Two of these join the sliding rod of an underwater gripper to its jaws, one to each jaw, so the yearly need is 4,000.

Put the datum at the rod's pin. The jaw's pin is 31 mm away and parallel to it. Both pins are 5 mm stainless and turn in bought polymer bushes, 6 mm outside and 2.5 mm long, rated at 80 MPa.

The two links lie side by side in a 5.4 mm slot in the rod, whose floor is 6 mm behind the rod's pin. In the jaw, a wall stands 5.5 mm beyond the jaw's pin.

The rod pulls with up to 1,180 N, water pressure included. With the jaws open, each link stands 48° off the rod's line and so carries 1,180 / (2 x cos 48°) = 880 N in tension. It lives in seawater and sand, with no grease.

A flat bar in tension is enough, so the link is cut from 2.5 mm sheet of 316, which stands in seawater uncoated. That thickness matches the bushes, and two links fill the 5.4 mm slot with 0.4 mm to spare.

The width is a balance. The ends are round about the pins, and the jaw's wall leaves 5.5 mm. At 9 mm wide the end radius is 4.5 mm, which clears that wall by 1 mm and the slot's floor by 1.5 mm. Beside each 6 mm hole, (9 - 6) x 2.5 = 7.5 mm² remains, so 880 N gives 117 MPa, about half the yield of 316 sheet.

The bushes work harder than the steel: 880 / (5 x 2.5) = 70 MPa of their 80.

Laser-cut holes are too rough and tapered to grip a thin bush evenly. They are cut undersize and reamed, 31 mm apart, and the bushes are pressed in.

The model, in CadQuery:

```python
"""Link."""

import cadquery as cq

JAW_PIN_D = 5
LINK_L = 31
LINK_W = 9
LINK_T = 2.5
ROD_PIN_D = 5
LINK_BUSH = (JAW_PIN_D, 6, LINK_T)
ROD_PIN_BUSH = (ROD_PIN_D, 6, LINK_T)
LINK_HOLES = [(0, ROD_PIN_BUSH[1]), (LINK_L, LINK_BUSH[1])]

link = (
    cq.Workplane("XY")
    .center(LINK_L / 2, 0)
    .slot2D(LINK_L + LINK_W, LINK_W)
    .extrude(LINK_T)
)
for x, d in LINK_HOLES:
    link = link.cut(cq.Workplane("XY").center(x, 0).circle(d / 2).extrude(LINK_T))

result = link
```
